At four places on a robot arm a bundle of cables and hoses has to be held off the casting by a hinged plastic clamp. Each place offers a flat pad with two M8 threads 22 mm apart. The clamp has one M8 insert in a foot 36 mm long; that foot stands square to the pad, in a plane 30 mm from the line of the threads, with its insert 48 mm above the pad. The centre of the cables lies 33 mm out from the foot's face, on the side away from the threads. The clamp may be turned to any angle about its screw. A hard stop of the arm makes the bundle pull with up to 200 N. The hall is dry but oily. With four on every arm, 1,200 are needed a year.

Two faces at right angles call for a bent angle. I cut it from 6 mm S235 by laser and fold it once on the brake with an 8 mm inside radius; no tool has to be bought.

Both legs are 44 mm wide, which covers the clamp's foot. The upright is 70 mm high, so 22 mm of sheet stand above the clamp's hole. The pad leg is 44 mm long, with its two 9 mm holes 30 mm from the clamp's plane. The bend ends at 14 mm, so a 13 mm screw head sits wholly on flat metal.

The cables run 63 mm out from the line of the two holes and 48 mm above the pad, so a pull of 200 N in the worst direction has a lever of 79 mm and gives 15.8 N m. Over the 26 mm left beside the two holes, 6 mm thick, that is 101 MPa, less than half of the 235 MPa yield. The clamp's hole is round and central, so the clamp can be turned to follow the cables. Black powder coating keeps off rust.

CAD program (OpenSCAD, mm):

```openscad
// Short bracket. The pad is at z = 0 and the clamp's foot at y = 0.

$fn = 96;

CLEAR = 9;  // ISO 273 medium, M8
BRACKET_T = 6;
CLAMP_IN = 22;

width = 44;
foot = 44;
holes = [[-11, 30], [11, 30]];
leg = 70;
bend = 8;
corner = 8;
start = BRACKET_T + bend;

function arc(r, a0, a1, steps = 24) =
    [for (k = [0:steps]) let (a = a0 + (a1 - a0) * k / steps)
        [start + r * cos(a), start + r * sin(a)]];

// The bent sheet from the side, as (y, z)
module profile() {
    polygon(concat(
        [[0, leg]],
        arc(start, 180, 270),
        [[foot, 0], [foot, BRACKET_T]],
        arc(bend, 270, 180),
        [[BRACKET_T, leg]]
    ));
}

// A flat with its two far corners rounded
module outline(length) {
    hull() {
        translate([-width / 2, 0])
            square([width, length - corner]);
        for (x = [-1, 1])
            translate([x * (width / 2 - corner), length - corner])
                circle(corner);
    }
}

module screw_hole() {
    translate([0, 0, -1])
        cylinder(d = CLEAR, h = BRACKET_T + 2);
}

difference() {
    intersection() {
        rotate([90, 0, 90])
            linear_extrude(width, center = true)
                profile();
        linear_extrude(leg)
            outline(foot);
        translate([0, foot, 0])
            rotate([90, 0, 0])
                linear_extrude(foot)
                    outline(leg);
    }
    for (p = holes)
        translate(p)
            screw_hole();
    translate([0, 0, leg - CLAMP_IN])
        rotate([-90, 0, 0])
            screw_hole();
}
```
